- Keeps 24 plastic balls of 3.5 mm evenly spaced in the swivel of a pool cleaner's hose, and keeps them together when the owner takes the swivel out.
- Two of these parts, identical, enclose the balls from above and below.
- Datum: swivel axis, and the plane through the ball centres.
- Balls: on a circle of 26 mm radius.
- Races: nearly flat faces 1.75 mm above and below the plane.
- Inside: a turning pipe of 23.2 mm radius.
- Outside: it must pass a threaded opening of 28.75 mm radius.
- The balls carry the 60 N thrust; the cage only pushes them round, slowly.
- Runs in pool water with fine sand, without grease.
- 200,000 a year.

With no thrust to carry, the cage only needs to be thin, slippery and cheap. Each ring is injection moulded in acetal, 1.3 mm thick. Two make 2.6 mm between races 3.5 mm apart, so about 0.45 mm stays free on each side.

The ring runs from 23.5 to 28.5 mm radius, just clear of pipe and opening. Its pockets are parts of a 3.7 mm sphere, 0.1 mm larger than the ball all round. At the outer face they narrow to about 2.6 mm, so a ball shows on both sides but can't fall out.

One shape serves for both halves. Each has three pegs and three holes, set between pockets so that they meet when one ring is turned over. A 1.5 mm peg enters a 1.8 mm mouth and melts under ultrasound into a 1.1 mm hole. The mouth takes the melt, which keeps it off the meeting faces and away from the balls.

The part in CadQuery (millimetres):

```python
"""Bearing cage."""

import cadquery as cq

JOURNAL_R = 23.2
BALLS, BALL_D, BALL_R, CAGE_T = 24, 3.5, 26, 1.3  # the bearing's balls
PEG_D, PEG_L = 1.5, 1.2  # each peg of the cage melts into the narrow end of its hole, a shear joint, and is drawn as moulded
PEG_MOUTH, PEG_HOLE_D = (1.8, 0.4), 1.1  # diameter and depth of the mouth that leads the peg in and takes the melt


def make_bearing_cage():
    """One of two like rings that are pegged and welded together round the balls; z = 0 is the face on which they meet."""
    mouth, narrow, depth = PEG_MOUTH[0] / 2, PEG_HOLE_D / 2, PEG_MOUTH[1]
    hole = (
        cq.Workplane("XZ")
        .polyline([(0, 0), (mouth, 0), (mouth, depth), (narrow, depth + mouth - narrow), (narrow, CAGE_T), (0, CAGE_T)])
        .close()
        .revolve(360, (0, 0, 0), (0, 1, 0))
        .val()
    )
    balls = cq.Workplane("XY").polarArray(BALL_R, 0, 360, BALLS).sphere(BALL_D / 2 + 0.1, combine=False)
    holes = cq.Workplane("XY").polarArray(BALL_R, -180 / BALLS, 360, 3).eachpoint(lambda loc: hole.moved(loc))
    pegs = cq.Workplane("XY").polarArray(BALL_R, 180 / BALLS, 360, 3).circle(PEG_D / 2).extrude(-PEG_L)
    return (
        cq.Workplane("XY")
        .circle(28.5)
        .circle(JOURNAL_R + 0.3)
        .extrude(CAGE_T)
        .cut(balls)
        .cut(holes)
        .union(pegs)
    )


result = make_bearing_cage()
```
